Ten magnetic sensor boards must keep their places in a flat, sealed array that lies across a drone's skids, 6 mm above them, and this part holds them, between two bonded 1 mm skins. In mm from the drone's centre, boards of 50 x 30 x 1.6, with M3 holes 42 x 22 apart, sit at (±548, 56), (±410, 56), (±268, 56), (±110, 56) and (±268, -55), chained by pairs of 2 mm leads that plug into their long edges. The top skin has 5 mm holes over all four screws of the boards at (±548, 56) and (±268, -55). An M12 x 1.5 cable gland enters from above at (0, 56), and M4 screws from rails below meet the array at (±272, ±81). Nothing magnetic or conducting may lie near the sensors; it stands in sun and rain, lands at 3 g, should be light, and ten a year are needed.

Magnetic sensors rule out metal, and sun rules out many plastics, so the core is ASA plate. It is 18 mm thick and routed from below in one setting, which places all ten seats truly to each other.

The outline is a bar of 1,156 x 68 mm with two lobes 68 mm wide for the second row. Their inner corners are rounded to 34 mm.

Each seat is 53 x 33 mm and 11 mm deep, enough for a board with its plugs and leads. The 7 mm left above takes M3 threads, so nylon screws hold the boards. The outermost boards and those in the lobes get four screws, the others two on a diagonal. The threads run through to the top skin, which is open over the sets of four, so the screws are set in sealant to keep the rain out.

A channel 12 mm wide and 10 deep runs the length of the bar beside the seats, with branches to the gland and lobes. Eight windows of 54 x 58 mm between the seats save about 0.4 kg; the skins bridge them. The rail holes are tapped M4 through the full thickness.

The model, in CadQuery:

```python
"""Array core."""

import cadquery as cq


def both_sides(*places):
    return [(side * x, y) for side in (1, -1) for x, y in places]


def all_corners(*places):
    return [(x, end * y) for x, y in both_sides(*places) for end in (1, -1)]


ARRAY_L = 1156
ARRAY_W = 68
ARRAY_Y = 56
ARRAY_R = 22
CORE_T = 18
LOBE_X, LOBE_END, LOBE_ROOT_R = 268, -90, 34
SENSOR_HOLES = all_corners((21, 11))
SENSOR_SEAT = (53, 33, 3)
SEAT_ROOF = 7
SENSOR_PLUG = (5.5, -11.5)  # two side-entry sockets on one long edge
END_SENSORS = both_sides((548, ARRAY_Y), (LOBE_X, -55))
MID_SENSORS = both_sides((410, ARRAY_Y), (LOBE_X, ARRAY_Y), (110, ARRAY_Y))
SENSOR_SCREWS = [(x + u, y + v) for x, y in END_SENSORS for u, v in SENSOR_HOLES] + [(x + u, y + v) for x, y in MID_SENSORS for u, v in SENSOR_HOLES[::3]]
CELLS_AT, CELL_WINDOW = both_sides((479, ARRAY_Y), (339, ARRAY_Y), (189, ARRAY_Y), (49, ARRAY_Y)), (54, 58, 6)
CHANNEL_W = 12
CHANNEL_DEPTH = 10
CHANNEL_Y = 34
GLAND_AT, GLAND_D = (0, ARRAY_Y), 12  # M12 x 1.5
RAIL_SCREWS = [(272, -81), (272, 81)]


def rounded_blocks(size, places, height):
    """Blocks with rounded corners (width, length, radius), standing on z = 0."""
    width, length, radius = size
    return cq.Workplane("XY").pushPoints(places).rect(width, length).extrude(height).edges("|Z").fillet(radius)


def array_outline():
    lobes = (
        cq.Workplane("XY")
        .pushPoints(both_sides((LOBE_X, (LOBE_END + ARRAY_Y) / 2)))
        .rect(ARRAY_W, ARRAY_Y - LOBE_END)
        .extrude(CORE_T)
    )
    root_y = ARRAY_Y - ARRAY_W / 2
    return (
        cq.Workplane("XY")
        .center(0, ARRAY_Y)
        .rect(ARRAY_L, ARRAY_W)
        .extrude(CORE_T)
        .union(lobes)
        .edges("|Z")
        .filter(lambda e: abs(e.Center().y - root_y) < 1 and abs(e.Center().x) < ARRAY_L / 2 - 1)
        .fillet(LOBE_ROOT_R)
        .edges("|Z")
        .filter(lambda e: e.Center().y < LOBE_END + 1 or abs(e.Center().x) > ARRAY_L / 2 - 1)
        .fillet(ARRAY_R)
    )


CHANNEL_END = END_SENSORS[0][0]

core = (
    array_outline()
    .faces(">Z")
    .workplane(origin=(0, 0, 0))
    .pushPoints(SENSOR_SCREWS)
    .hole(3)
    .pushPoints([GLAND_AT])
    .hole(GLAND_D)
    .pushPoints(both_sides(*RAIL_SCREWS))
    .hole(4)
    .cut(rounded_blocks(CELL_WINDOW, CELLS_AT, CORE_T))
    .cut(rounded_blocks(SENSOR_SEAT, END_SENSORS + MID_SENSORS, CORE_T - SEAT_ROOF))
)

# the long channel, then its branches to the gland and to the lobes' sensors
long_channel = (
    cq.Workplane("XY")
    .center(0, CHANNEL_Y)
    .slot2D(2 * CHANNEL_END + CHANNEL_W, CHANNEL_W)
    .extrude(CHANNEL_DEPTH)
)
gland_channel = (
    cq.Workplane("XY")
    .center(GLAND_AT[0], (GLAND_AT[1] + CHANNEL_Y) / 2)
    .rect(CHANNEL_W, GLAND_AT[1] - CHANNEL_Y)
    .extrude(CHANNEL_DEPTH)
)
# each lobe's two plug channels overlap into one wide one
lobe_channels = (
    cq.Workplane("XY")
    .pushPoints([(x, (y + CHANNEL_Y) / 2) for x, y in END_SENSORS[1::2]])
    .rect(2 * SENSOR_PLUG[0] + CHANNEL_W, CHANNEL_Y - END_SENSORS[1][1])
    .extrude(CHANNEL_DEPTH)
)

result = core.cut(long_channel).cut(gland_channel).cut(lobe_channels)
```
